Loose balls run between a gripper's sliding finger and its guide. Something on each end of the finger has to keep them in, and that is the piece to design. Forty thousand a year.

Take the middle of the finger's lower edge as datum, looking at its end face: y sideways, z up. The face is 18 mm wide and 12.1 mm high, with M2 threads at y = ±4, z = 7 for countersunk screws with 3.5 mm heads. The balls are 4.76 mm, in rows centred at y = ±9.75, z = 3.5, half in the finger and half in the guide. The guide's walls stand at y = ±10.5, and its ball grooves reach to y = ±12.2. The piece travels along them and must not touch.

When the gripper closes, only 1.25 mm is free in front of the face. The load is the push of seven balls in each row. Where the fingers run long, the pieces on their facing ends also meet as the gripper closes, and are squeezed between them with up to 520 N.

With 1.25 mm of room and hardly any push from the balls, a flat plate is enough: 1 mm 304 strip, which leaves 0.25 mm in front. Where two plates meet, 520 N on some 160 mm² of finger face is about 3 MPa, far below what 304 yields at. At forty thousand a year it is pierced, countersunk and blanked in a progressive die, then tumbled to take off the burrs.

A plate only as wide as the finger would stop at y = 9, short of the balls' centres. So each side has a rounded ear that enters the guide's groove and reaches y = 11.6, well past the centre of the ball. The ear keeps about half a millimetre from the groove all round, so it never rubs.

The plate spans z = 0.3 to 11.9, just within the finger's height at that end. Two 2.3 mm holes with 90 degree countersinks sink the screw heads flush, since a raised head would use up the gap.

The model, in FreeCAD:

```python
"""Ball stopper, drawn flat: x runs sideways and y up from the middle of the finger's lower edge, z out from its end face."""

import math

import FreeCAD as App
import Part
from FreeCAD import Vector

BODY_H = 83
FLOOR_T = 6.5
BALL_Y = 9.75
BALL_Z = 10.7
FINGER_Z = BODY_H + FLOOR_T + 0.7  # clear of the guide's cast floor
POST_W = 18
RACE_Z = BODY_H + BALL_Z - FINGER_Z
STOPPER_T, STOPPER_FOOT, STOPPER_TOP, STOPPER_R = 1, 0.3, 11.9, 0.5
EAR_TIP, EAR_R, EAR_REACH, EAR_RISE, EAR_ROOT = 2.5, 1.5, 1.1, 2.05, 8.1
STOPPER_SCREW_Y, STOPPER_SCREW_Z = 4, 7
SMALL_HEAD_D = 3.5
SMALL_HOLE = 2.3


def stopper_corners():
    """One side of the stopper from below, as (x, y, corner radius): its ear reaches into the guide's raceway."""
    side, tip = POST_W / 2, BALL_Y + EAR_TIP
    return [(side, STOPPER_FOOT, STOPPER_R), (tip, RACE_Z, EAR_R), (side + EAR_REACH, RACE_Z + EAR_RISE, STOPPER_R),
            (side, EAR_ROOT, STOPPER_R), (side, STOPPER_TOP, STOPPER_R)]


def rounded_face(corners):
    """A flat face from (x, y, corner radius) points."""
    points = [Vector(x, y, 0) for x, y, _ in corners]
    arcs = []
    for i, (_, _, r) in enumerate(corners):
        p = points[i]
        u = (points[i - 1] - p).normalize()
        v = (points[(i + 1) % len(points)] - p).normalize()
        half = u.getAngle(v) / 2
        setback = r / math.tan(half)
        middle = p + (u + v).normalize() * (r / math.sin(half) - r)
        arcs.append((p + u * setback, middle, p + v * setback))
    edges = []
    for i, (start, middle, end) in enumerate(arcs):
        edges.append(Part.LineSegment(arcs[i - 1][2], start).toShape())
        edges.append(Part.Arc(start, middle, end).toShape())
    return Part.Face(Part.Wire(edges))


side = stopper_corners()
corners = side + [(-x, y, r) for x, y, r in reversed(side)]
stopper = rounded_face(corners).extrude(Vector(0, 0, STOPPER_T))

# 90 degree countersinks: the cone is as deep as its radius
head_r = SMALL_HEAD_D / 2
for s in (-1, 1):
    x = s * STOPPER_SCREW_Y
    hole = Part.makeCylinder(SMALL_HOLE / 2, STOPPER_T + 2, Vector(x, STOPPER_SCREW_Z, -1))
    sink = Part.makeCone(0, head_r, head_r, Vector(x, STOPPER_SCREW_Z, STOPPER_T - head_r))
    stopper = stopper.cut(hole).cut(sink)

result = stopper
Part.show(result)
```
